- Joins a tool arm to the top of a drain robot's beam. 200 a year.
- Arm: a lug 4 mm thick and 20 mm wide with a rounded end of 10 mm radius, on a 10 mm pin across the beam. It swings 60 degrees each way from upright, on the beam's centre line.
- Beam: 6061 aluminium, 20 mm wide, with a flat top. A 16.5 mm motor bore runs 10 mm below that top, so the wall is 1.75 mm on the centre line and thicker toward the sides. The bore is finished after this part is on.
- Loads: a 1 kg arm, and 150 N along the beam at the pin when the robot is hauled back.
- Works in sewage. Crevices that hold dirt are unwelcome.

The thin wall over the motor rules out screws, so the clevis is welded all round, which also closes the crevice. It is milled from 6061, the beam's own alloy. Two 2 mm pins set it square for welding. Their holes sit 6.8 mm off the centre line, where the beam's wall is thicker.

The foot is 20 × 20 × 3 mm. The bore lies 13.5 mm above it, so the lug's 10 mm end turns with 3.5 mm to spare. The slot is 4.2 mm wide, and a 0.5 mm bevel round its mouth leads the lug in.

Each ear is 3.9 mm thick and 20 mm long. At the haul, 150 N × 13.5 mm over a section modulus of 520 mm³ gives 4 MPa. Strength does not set the thickness. The ears' roots have a 1.5 mm radius on the outside.

The part in FreeCAD (millimetres):

```python
"""Clevis. Origin in the middle of the foot's underside."""

import math
import FreeCAD as App
import Part
from FreeCAD import Vector

BEAM = 20
CLEVIS_WIDTH, EAR_GAP = 12, 4.2  # for a link 4 thick, with the play of a fork to DIN 71752
EAR_BEVEL, EAR_BEVEL_START, EAR_BEVEL_R = 0.5, 8.5, 4.25  # leads the link in; it runs out with its cutter's radius
CLEVIS_FOOT = 3
CLEVIS_RISE = 16.5
CLEVIS_BORE = 10
CLEVIS_ROOT_R, CLEVIS_EDGE_R = 1.5, 1.5
DOWEL_HOLE = 2.05
FOOT_PIN_X = 6
FOOT_PIN_Y = 6.8
FOOT_PIN_UP = 1.7
FOOT_PINS = [(FOOT_PIN_X, FOOT_PIN_Y), (-FOOT_PIN_X, -FOOT_PIN_Y)]


def section(points):
    """A half section through the Z axis, from (radius, height) corners."""
    corners = [Vector(r, 0, z) for r, z in points]
    return Part.Face(Part.makePolygon(corners + corners[:1]))


def turned(points):
    return section(points).revolve(Vector(0, 0, 0), Vector(0, 0, 1), 360)


def drill_point(diameter):
    return diameter / 2 / math.tan(math.radians(70))


def drilled_hole(diameter, depth):
    """A blind hole down from z = 0, with the drill's point."""
    return turned([(0, 0), (diameter / 2, 0), (diameter / 2, -depth), (0, -depth - drill_point(diameter))])


def foot_edges(shape, y):
    """The edges along X on top of the foot, at y and -y."""
    return [
        e for e in shape.Edges
        if abs(e.CenterOfMass.z - CLEVIS_FOOT) < 1e-6 and abs(abs(e.CenterOfMass.y) - y) < 1e-6
    ]


half = BEAM / 2
path_r = half - EAR_BEVEL + EAR_BEVEL_R

# The inner half of the bevel cutter, swept up one side of the ear, over its top and down the other side
near, deep = -EAR_GAP / 2, -EAR_GAP / 2 - 2 * EAR_BEVEL
cutter = Part.Face(Part.makePolygon([
    Vector(path_r - EAR_BEVEL_R, near, CLEVIS_RISE),
    Vector(path_r, near, CLEVIS_RISE),
    Vector(path_r, deep, CLEVIS_RISE),
    Vector(path_r - EAR_BEVEL_R + 2 * EAR_BEVEL, deep, CLEVIS_RISE),
    Vector(path_r - EAR_BEVEL_R, near, CLEVIS_RISE),
]))
down = Vector(0, 0, EAR_BEVEL_START - CLEVIS_RISE)
over = cutter.revolve(Vector(0, 0, CLEVIS_RISE), Vector(0, -1, 0), 180)
straight = cutter.extrude(down)
runout = cutter.translated(down).revolve(Vector(path_r, 0, EAR_BEVEL_START), Vector(0, -1, 0), 90)
sides = [straight, runout]
sides += [s.mirror(Vector(0, 0, 0), Vector(1, 0, 0)) for s in sides]
bevel = over.multiFuse(sides).removeSplitter()
bevels = [bevel, bevel.mirror(Vector(0, 0, 0), Vector(0, 1, 0))]

foot = Part.makeBox(BEAM, BEAM, CLEVIS_FOOT, Vector(-half, -half, 0))
ears = Part.makeBox(BEAM, CLEVIS_WIDTH, CLEVIS_RISE + BEAM, Vector(-half, -CLEVIS_WIDTH / 2, 0))
clevis = foot.fuse(ears).removeSplitter()
clevis = clevis.makeFillet(CLEVIS_ROOT_R, foot_edges(clevis, CLEVIS_WIDTH / 2))
clevis = clevis.makeFillet(CLEVIS_EDGE_R, foot_edges(clevis, half))
clevis = clevis.cut(Part.makeBox(BEAM, EAR_GAP, CLEVIS_RISE + BEAM, Vector(-half, -EAR_GAP / 2, CLEVIS_FOOT)))

right, left = Vector(half, -BEAM, CLEVIS_RISE), Vector(-half, -BEAM, CLEVIS_RISE)
outline = Part.Wire([
    Part.makePolygon([left, Vector(-half, -BEAM, 0), Vector(half, -BEAM, 0), right]),
    Part.Arc(right, Vector(0, -BEAM, CLEVIS_RISE + half), left).toShape(),
])
clevis = clevis.common(Part.Face(outline).extrude(Vector(0, 2 * BEAM, 0)))
clevis = clevis.cut(Part.makeCylinder(CLEVIS_BORE / 2, 2 * BEAM, Vector(0, -BEAM, CLEVIS_RISE), Vector(0, 1, 0)))
for b in bevels:
    clevis = clevis.cut(b)
for x, y in FOOT_PINS:
    place = App.Placement(Vector(x, y, 0), App.Rotation(Vector(1, 0, 0), 180))
    clevis = clevis.cut(drilled_hole(DOWEL_HOLE, FOOT_PIN_UP).transformed(place.toMatrix()))

result = clevis.removeSplitter()
Part.show(result)
```
